Core part of a robot's wrist joint: it holds motor, front bearing and reducer on one axis. Datum is the reducer's face, positive towards the motor.

- Reducer: 54 mm bore, 3.5 mm deep; eight M3 on a 64 mm circle from 0°. Ahead of that a 35 mm hole is free to −16.
- Joint housing: face at +6, 62 mm bore to +12, four M3 on a 68 mm circle from 22.5°, a 3 mm dowel at 157.5° in a 3.2 mm hole. Its mouth is 77 mm.
- Shaft: 20 × 27 × 4 bearing from −6 to −2, spring washer in the 1 mm ahead, 19 × 27 × 4 seal in front.
- Stator: 50 mm, from +6 to +14; end turns 4 mm longer.
- Rear plate: at +21, four M3 on a 56 mm circle from 70°. It carries the rear bearing, and its 50.07 mm spigot reaches in to +18.5.

The reducer tolerates 0.02 mm off centre. Torque reaches 40 N·m. The motor's heat must get out. 1,800 a year.

One turned piece carries reducer, bearing and stator, because every joint between them would eat into the 0.02 mm. Aluminium 6061-T6 also leads the stator's heat to the joint housing.

A spigot of 54.01 mm, 2.5 mm long, presses into the reducer's bore. The bearing's seat is 27.01 mm, a close sliding fit, so the spring washer can push the bearing. Ahead of it a 32 mm nose holds the seal inside the reducer's free hole.

The 76 mm flange is 6 mm thick and serves both neighbours: eight M3 threads for the reducer, four for the joint housing. At 40 N·m the four must hold 40 / 0.034 / 4 = 294 N each by friction. At a coefficient of 0.15 that takes 294 / 0.15 = 1,960 N of clamping force; an M3 of class 8.8 tightened to 1.3 N·m gives about 1.3 / (0.2 × 0.003) = 2,170 N, but tightening by torque scatters by a quarter, which can leave 1,630 N: too little. The four must therefore be of class 12.9, tightened to 1.8 N·m: 1.8 / (0.2 × 0.003) = 3,000 N, and still 2,250 N with a quarter lost. The dowel has 0.2 mm of play in the joint housing, so it only sets the angle.

The stator is bonded into a 50.04 mm bore with a 5.7 mm wall. The rear plate's spigot presses into the end of the same bore, which centres the rear bearing. The floor lies 1 mm ahead of the end turns, and four blind M3 threads in the rear face take the plate.

The part in build123d (millimetres):

```python
"""Small motor housing. z rises towards the motor; the reducer's face, the brief's datum, lies at z = 39."""

from collections import namedtuple
from math import cos, radians, sin, tan
from types import SimpleNamespace as Size
from build123d import *

SLIP = 0.04
K5, H6, PILOT = 0.01, 0.01, 2.5  # oversize of the spigot that centres the reducer; of the bearing's seat; the spigot's length
PITCH = {2: 0.4, 2.5: 0.45, 3: 0.5, 4: 0.7, 5: 0.8, 6: 1, 8: 1.25, 10: 1.5}
DRILL_POINT = 140
SMALL = Size(
    name="Small", d=82, mouth=56, length=101, branch=45.5, ring_bore=65, cap_screws=4, cap_circle=72,
    wall=3.5, mouth_bore=77, rib=45, rib_top=50, pilot=62,
    rib_screw=(3, 10), rib_screws=4, rib_circle=68, rib_start=22.5, rib_dowel=157.5,
    neck=73, neck_bore=62, neck_length=13, neck_screw=(3, 10), neck_screw_at=8, lip=3,
    flange=2, pocket=34, web=3, collar=69, relief=36, cam_seal=(22, 28, 4),  # output flange
    gear_size=14, gear=15, spline=50, teeth=36.6, cam=35, race=22, race_d=54, rim=34.5, gear_end=39, gear_d=70,
    spline_screw=(3, 16), spline_starts=(0,), spline_circle=44, spline_seat=11, gear_screw=(3, 20), gear_screws=8, gear_circle=64, gear_seat=24,
    nose=26, nose_d=32, seal=(19, 27, 4), bearing_name="6704", bearing=(20, 27, 4), front=33, wave_strip=(1, 0.3), waves=3,
    stator_d=50, stator_bore=32, stack=45, stack_end=53, coil=4, coil_recess=0, rotor_bore=24, shaft_bore=12,
    plate=60, brake=65, plate_circle=56, brake_d=44, brake_end=76, brake_seat=18, brake_circle=40, brake_screw=(2, 16), snap_ring=(19.2, 22.7, 1.2),
    code_d=26, reader_d=38, tube=11, tube_bore=8, tube_bearing_name="6700", tube_bearing=(10, 15, 4), window=27, pad=8, cans=[(23.5, 4.5)],
    leg_screw=(2.5, 12), board_circle=54, board_hole=16, motor_at=25.5, lead_x=(-10.5, 4), phase_d=1.2,
    power_d=1.6, lay=2, drop=32.5, loop_x=dict(Bus=33, Power=41), loop_wide=15, loop_high=dict(Bus=(11, 23), Power=(13, 26)),  # harness
    gear_mean=14, gear_peak=36, torque=0.27, motor="0.9 Nm peak, 0.08 Nm/A", peak=28, holding="6 W, 0.4 Nm",
    grams=dict(flexspline=50, spline=45, cam=40, outer=150, inner=125, stator=75, rotor=20, brake=68, disc=15, code=6, reader=5))
DOWEL = (3, 6)
PLATE_SCREW = (3, 10)
PLATE_START = 70
WAVE_ROOM = 1
UP = (0, 0, 1)
DOWN = (0, 0, -1)
Hole = namedtuple("Hole", "at way d depth kind through head sink pitch", defaults=("drill", True, (0, 0), 0, 0))


def polar(radius, angle, z=0):
    return Vector(radius * cos(radians(angle)), radius * sin(radians(angle)), z)


def angles(count, start=0):
    return [start + 360 * k / count for k in range(count)]


def circle_of(diameter, count, start=0, z=0):
    return [polar(diameter / 2, a, z) for a in angles(count, start)]


def frame(origin, z, x=None):
    return Location(Plane(origin=origin, z_dir=z, x_dir=x))


def tapped(at, way, d, depth, through=False, head=(0, 0), pitch=None):
    return Hole(Vector(at), Vector(way), d, depth, "tap", through, head, 0, pitch or PITCH[d])


def reamed(at, way, d, depth, through=False):
    return Hole(Vector(at), Vector(way), d, depth, "ream", through)


def pilot_drill(hole):
    """Diameter and depth of the drill that goes before a tap or reamer."""
    less, more = {"drill": (0, 0), "tap": (hole.pitch, 2 * hole.pitch), "ream": (0.2, 0.6)}[hole.kind]
    return hole.d - less, hole.head[1] + hole.depth + (0 if hole.through else more)


def bore(holes):
    """Takes the holes out of the part that is being built."""
    cutters = []
    for hole in holes:
        r, end, (core, deep) = hole.d / 2, hole.head[1] + hole.depth, pilot_drill(hole)
        mouth = [(r, -1)]
        if hole.sink:
            mouth = [(hole.sink / 2 + 1, -1), (r, hole.sink / 2 - r)]
        elif hole.head[1]:
            mouth = [(hole.head[0] / 2, -2.5), (hole.head[0] / 2, hole.head[1]), (r, hole.head[1])]
        end += 2 * hole.pitch * hole.through  # the tap runs out
        floor = [(0, end)] if hole.through else [(core / 2, end), (core / 2, deep), (0, deep + core / 2 / tan(radians(DRILL_POINT / 2)))]
        section = Face(Wire.make_polygon([(x, 0, z) for x, z in [(0, mouth[0][1]), *mouth, (r, end), *floor]]))
        cutters.append(frame(hole.at, hole.way) * Solid.revolve(section, 360, Axis.Z))
    add(cutters, mode=Mode.SUBTRACT)


def contour(corners):
    """A closed outline as lines (two points) and arcs (three). A corner's third number is its chamfer or, if negative, its radius."""
    pieces = []
    for before, here, after in zip(corners[-1:] + corners[:-1], corners, corners[1:] + corners[:1]):
        p, size = Vector(here[:2]), here[2] if len(here) > 2 else 0
        a, b = (Vector(before[:2]) - p).normalized(), (Vector(after[:2]) - p).normalized()
        half = radians(a.get_angle(b) / 2)
        if size < 0:
            pieces.append([p - a * size / tan(half), p - (a + b).normalized() * size * (1 / sin(half) - 1), p - b * size / tan(half)])
        else:
            pieces.append([p + a * size, p + b * size] if size else [p])
    return [run for one, two in zip(pieces, pieces[1:] + pieces[:1]) for run in (one, [one[-1], two[0]]) if (run[0] - run[-1]).length > 1e-6]


def outline(corners, plane=Plane.XY):
    with BuildSketch(plane, mode=Mode.PRIVATE) as sketch:
        with BuildLine():
            for run in contour(corners):
                Line(*run) if len(run) == 2 else ThreePointArc(*run)
        make_face()
    return sketch.sketch


def half_section(outside, inside=None):
    """Corners (radius, z) of a round piece, from its outside and its bore as (diameter, z), each with z rising."""
    inside = inside or [(0, outside[0][1]), (0, outside[-1][1])]
    return [(d / 2, *rest) for d, *rest in outside + inside[::-1]]


def turn(outside, inside=None, mode=Mode.ADD):
    revolve(outline(half_section(outside, inside), Plane.XZ), Axis.Z, mode=mode)


def motor_housing_section(s):
    (shaft, seal, seal_wide), outer, floor = s.seal, s.bearing[1] + H6, s.stack - s.coil - 1
    flange, spigot = s.mouth_bore - 1, s.race_d + K5
    return ([(s.nose_d, s.nose, 0.5), (s.nose_d, s.gear_end - PILOT), (spigot, s.gear_end - PILOT, 0.3), (spigot, s.gear_end), (flange, s.gear_end, 0.5), (flange, s.rib, 0.8),
             (s.pilot - SLIP, s.rib), (s.pilot - SLIP, s.rib_top + 1), (s.pilot - 0.6, s.rib_top + 2), (s.pilot - 0.6, s.plate, 0.3)],
            [(seal, s.nose, 0.5), (seal, s.nose + seal_wide), (shaft + 3, s.nose + seal_wide), (shaft + 3, s.front - WAVE_ROOM), (outer, s.front - WAVE_ROOM), (outer, floor, 0.5),
             (s.stator_d - 2, floor), (s.stator_d - 2, s.stack), (s.stator_d + SLIP, s.stack), (s.stator_d + SLIP, s.plate, 0.3)])


def motor_housing_holes(s):
    thick = s.rib - s.gear_end
    return dict(gear=[tapped(p, UP, s.gear_screw[0], thick, True) for p in circle_of(s.gear_circle, s.gear_screws, 0, s.gear_end)],
                rib=[tapped(p, UP, s.rib_screw[0], thick, True) for p in circle_of(s.rib_circle, s.rib_screws, s.rib_start, s.gear_end)],
                dowel=[reamed(polar(s.rib_circle / 2, s.rib_dowel, s.rib), DOWN, DOWEL[0], DOWEL[1] / 2)],
                plate=[tapped(p, DOWN, PLATE_SCREW[0], 6.5) for p in circle_of(s.plate_circle, 4, PLATE_START, s.plate)])


def every(holes):
    return [hole for some in holes.values() for hole in some]


s = SMALL

with BuildPart() as part:
    turn(*motor_housing_section(s))
    bore(every(motor_housing_holes(s)))

result = part.part
```
